- The driven half of an overload clutch between a gearmotor and a square shaft.
- Datum: the motor's output face, on the axis.
- Driving side: an acetal hub 8.9 mm in diameter reaches to 6.25 mm. A C-shaped spring 5 mm wide grips it, up to 11.1 mm across, with a gap of 40°. One end of the spring must push the cup, in either direction, and the spring needs a little room to open.
- Driven side: a 3.175 mm square shaft, whose end lies at 7.4 mm.
- Room: a bearing block's face at 13.5 mm; a motor post's side 9.2 mm from the axis.
- Torque up to 0.55 N m, which is about 110 N at the spring's end. 100 rpm, dry.
- Pupils slip it on by hand.
- Five in each robot, 50,000 a year.

The cup has to centre on the hub, catch the spring and turn the shaft within 13.5 mm. Acetal slides dry on the steel spring, and one moulding does all three jobs. On the hub, which is acetal too, it wears faster and may squeak, but the two rub only while the clutch slips on overload.

From the mouth, an 11.5 mm bore, 5.2 mm deep, houses the spring. A rib 32° wide stands in the spring's gap, with 4° of play on each side. Its root is about 3.2 × 4.7 mm, so 110 N shears it at some 7 MPa. Behind the bore a 9.1 mm pilot runs on the hub's end and keeps the two halves in line.

The far end has a 3.3 mm square socket, 5.6 mm deep, with a lead-in. A 1 mm floor separates it from the pilot. A ring-shaped recess around the socket avoids a thick lump that would sink.

The cup is 13 mm long and 14.4 mm across, clear of the motor post. Its outside tapers by half a degree from the mouth, where the mould parts.

The model, in build123d:

```python
"""Clutch cup. The driven half of the overload clutch: from z = 0 the spring's room with the rib in its gap, then the hub's pilot; the shaft's socket at the far end."""

from math import cos, radians, sin
from build123d import *

SQUARE_BORE = 3.3
LEAD_IN, BORE_LEAD_IN = 0.3, 0.5
DRAFT = 1.0
CLUTCH_D, CLUTCH_L = 14.4, 13.0
CLUTCH_BORE, CLUTCH_DEPTH, CLUTCH_HUB_D, CLUTCH_SOCKET, CLUTCH_CORING = 11.5, 6.4, 8.9, 5.6, (8.4, 11.2)
CLUTCH_PLAY, CLUTCH_RIB = 0.2, 32.0  # the rib's flanks are radial, so many degrees apart
RING_W = 5.0
ABOVE = (Align.CENTER, Align.CENTER, Align.MIN)


def polar(r, angle):
    return r * cos(radians(angle)), r * sin(radians(angle))


room = RING_W + CLUTCH_PLAY
with BuildPart() as piece:
    with BuildSketch():
        Circle(CLUTCH_D / 2)
    extrude(amount=CLUTCH_L, taper=DRAFT / 2)
    Cylinder(CLUTCH_BORE / 2, room, align=ABOVE, mode=Mode.SUBTRACT)
    chamfer(piece.edges().group_by(Axis.Z)[0].sort_by(SortBy.RADIUS)[0], LEAD_IN)
    with BuildSketch(Plane.XY.offset(room)):
        Polygon(*[polar(CLUTCH_BORE / 2 + more, side * CLUTCH_RIB / 2) for more, side in ((-1.5, -1), (0.5, -1), (0.5, 1), (-1.5, 1))], align=None)
    extrude(amount=BORE_LEAD_IN - room, taper=DRAFT / 2)
    Cylinder((CLUTCH_HUB_D + CLUTCH_PLAY) / 2, CLUTCH_DEPTH, align=ABOVE, mode=Mode.SUBTRACT)
    with BuildSketch(Plane.XY.offset(CLUTCH_L)):
        Circle(CLUTCH_CORING[1] / 2)
        Circle(CLUTCH_CORING[0] / 2, mode=Mode.SUBTRACT)
    extrude(amount=1 - CLUTCH_SOCKET, taper=DRAFT, mode=Mode.SUBTRACT)
    for more, depth, taper in ((0, CLUTCH_SOCKET, 0), (2 * LEAD_IN, LEAD_IN, 45)):
        with BuildSketch(Plane.XY.offset(CLUTCH_L)):
            Rectangle(SQUARE_BORE + more, SQUARE_BORE + more)
        extrude(amount=-depth, taper=taper, mode=Mode.SUBTRACT)

result = piece.part
```
